This plate carries a robot's supply connections under its base. It closes a 220 x 150 mm window in a steel floor, from below; round the window are six M6 threads, at x = -120, 0 and 120 mm and y = ±85 mm from its middle. It holds two connector housings, each 43 x 140 mm and 29 mm high, which need a 35 x 108 mm opening and four M4 screws on 32 x 130 mm. It also holds an air union with an M20 x 1 thread and a 24 mm hexagon. When the robot is set down on a flat floor, 36 mm remain below the steel floor. The plate must come out through a 420 mm hole with its connectors on; 120 a year.

Height settles the thickness. The housings take 29 of the 36 mm, and a 4 mm plate leaves 3 mm above the ground. It still gives the M4 screws more than five turns of thread, so no nuts are needed behind it.

The plate is 260 x 190 mm, which covers the window and its screws. Its diagonal of 322 mm passes the 420 mm hole. The housings sit side by side at x = ±30 mm, with 17 mm between them for the plugs' hoods. The union goes at x = -85 mm, about 20 mm clear of the nearer housing.

Everything is a flat outline, so S235 sheet is laser-cut in one go. The threads are tapped afterwards in a jig.

CAD program (FreeCAD, mm):

```python
"""Connector plate."""

import FreeCAD as App
import Part
from FreeCAD import Vector

CLEAR = {3: 3.4, 4: 4.5, 5: 5.5, 6: 6.6, 8: 9, 10: 11, 12: 13.5, 16: 17.5, 20: 22}
PANEL = (260, 190, 4)
PANEL_SCREWS = [(x, y) for x in (-120, 0, 120) for y in (-85, 85)]
SOCKETS, SOCKET_HOLE, SOCKET_SCREWS = [(-30, 0), (30, 0)], (35, 108), [(sx * 16, sy * 65) for sx in (1, -1) for sy in (1, -1)]  # Han 24B bulkhead housings
AIR_INLET = (-85, 0)


def rounded_block(x, y, length, width, radius):
    """Block of the panel's thickness, centred on x, y, with rounded corners."""
    block = Part.makeBox(length, width, PANEL[2], Vector(x - length / 2, y - width / 2, 0))
    corners = [e for e in block.Edges if e.BoundBox.ZLength > PANEL[2] / 2]
    return block.makeFillet(radius, corners)


def hole(x, y, radius):
    return Part.makeCylinder(radius, PANEL[2], Vector(x, y, 0))


plate = rounded_block(0, 0, *PANEL[:2], 8)

cutouts = []
for x, y in SOCKETS:
    cutouts.append(rounded_block(x, y, *SOCKET_HOLE, 3))
    cutouts += [hole(x + dx, y + dy, 2) for dx, dy in SOCKET_SCREWS]  # M4
cutouts += [hole(x, y, CLEAR[6] / 2) for x, y in PANEL_SCREWS]
cutouts.append(hole(*AIR_INLET, 10))  # M20 x 1

result = plate.cut(cutouts)
Part.show(result)
```
